- Closes one end of a machine's electrical control box and lets two cables out.
- The box is a folded channel of 1.5 mm steel. Inside it is 287 mm across and, from the inner face of its back, 118.5 mm deep; its two inside corners have a 1.5 mm radius.
- The open front edge takes a cover with a soft seal, so the end must finish level with it.
- Two cables of 10 mm leave through M16 glands, whose nuts are 19 mm across flats. Switchgear inside stands clear of the end.
- Oil mist, coolant splashes and iron dust must stay out.
- 300 a year.

I make the end a flat piece of the same 1.5 mm steel as the channel, so that both edges melt evenly when it is TIG-welded in. It is 287 x 118.5 mm and fits inside the channel, flush at its end and front. Its two rear corners are rounded to 1.5 mm to follow the folds; square corners would foul them. The seam runs unbroken, which keeps dust and mist out, and the box is painted afterwards.

Two 16.5 mm holes take the glands. They lie 40 mm apart, 20 mm to either side of the middle, which leaves about 18 mm between the corners of the nuts for a spanner. They sit roughly half way up the depth, well clear of both the back and the cover's seal. The laser cuts outline and holes in one go.

CAD program (build123d, mm):

```python
"""Outer box end. y = 0 is the outer face of the box's back, 1.5 mm behind its inner face."""

from build123d import *

RIGHT, BACK, UP = (1, 0, 0), (0, 1, 0), (0, 0, 1)
LEFT, FRONT, DOWN = (-1, 0, 0), (0, -1, 0), (0, 0, -1)
CUT = Mode.SUBTRACT


def facing(at, way=UP, spin=0):
    """A place whose z points along way: for a screw, out of the work."""
    across = RIGHT if way in (UP, DOWN, FRONT, BACK) else BACK if way in (LEFT, RIGHT) else UP
    return Location(Plane(at, x_dir=across, z_dir=way)) * Rot(0, 0, spin)


PORT = 16
LARGE_PORT = 25
BOX_W = 430
BOX_H = 290
BOX_DEPTH = 120
BOX_SHEET = 1.5
BOX_GLANDS = [facing((side * BOX_W / 2, y, 60), way) for side, way, ys in ((1, RIGHT, (-24,)), (-1, LEFT, (-20, 20)), (1, RIGHT, (99, 64, -60))) for y in ys]
BOX_FEED_GLAND = facing((BOX_W / 2, 20, 60), RIGHT)


def outline(points, plane=Plane.XY, r=0):
    with BuildSketch(plane) as sketch:
        Polygon(*points, align=None)
        if r:
            fillet(sketch.vertices(), r)
    return sketch.sketch


def prism(points, plane, start, end, mode=Mode.ADD, r=0):
    extrude(outline(points, plane.offset(start), r), end - start, dir=plane.z_dir, mode=mode)


def corners(u0, u1, v0, v1):
    return [(u0, v0), (u1, v0), (u1, v1), (u0, v1)]


def block(x0, x1, y0, y1, z0, z1, mode=Mode.ADD, r=0, on=Location()):
    """A box between planes; r rounds its edges along z."""
    prism(corners(x0, x1, y0, y1), Plane(on), z0, z1, mode, r)


def boss(d, z0, z1, *places, mode=Mode.ADD):
    """A cylinder from z0 to z1 of each place."""
    with Locations(*(place * Pos(0, 0, (z0 + z1) / 2) for place in places or [Location()])):
        Cylinder(d / 2, abs(z1 - z0), mode=mode)


def bore(d, z0, z1, *places):
    boss(d, z0, z1, *places, mode=CUT)


def box_end_place(side):
    """On the outer face of an end wall; x runs along the box's back, y toward its cover."""
    return facing((side * BOX_W / 2, 0, 0), RIGHT) if side > 0 else facing((side * BOX_W / 2, 0, 0), LEFT, 180)


side = -1

half, here = BOX_H / 2 - BOX_SHEET, box_end_place(side).inverse()
with BuildPart() as part:
    block(-half, half, BOX_SHEET, BOX_DEPTH, -BOX_SHEET, 0)
    fillet(part.edges().filter_by(Axis.Z).group_by(Axis.Y)[0], BOX_SHEET)
    bore(PORT + 0.5, -BOX_SHEET, 0, *(here * place for place in BOX_GLANDS if side * place.position.X > 0))
    if side > 0:
        bore(LARGE_PORT + 0.5, -BOX_SHEET, 0, here * BOX_FEED_GLAND)

result = part.part
```
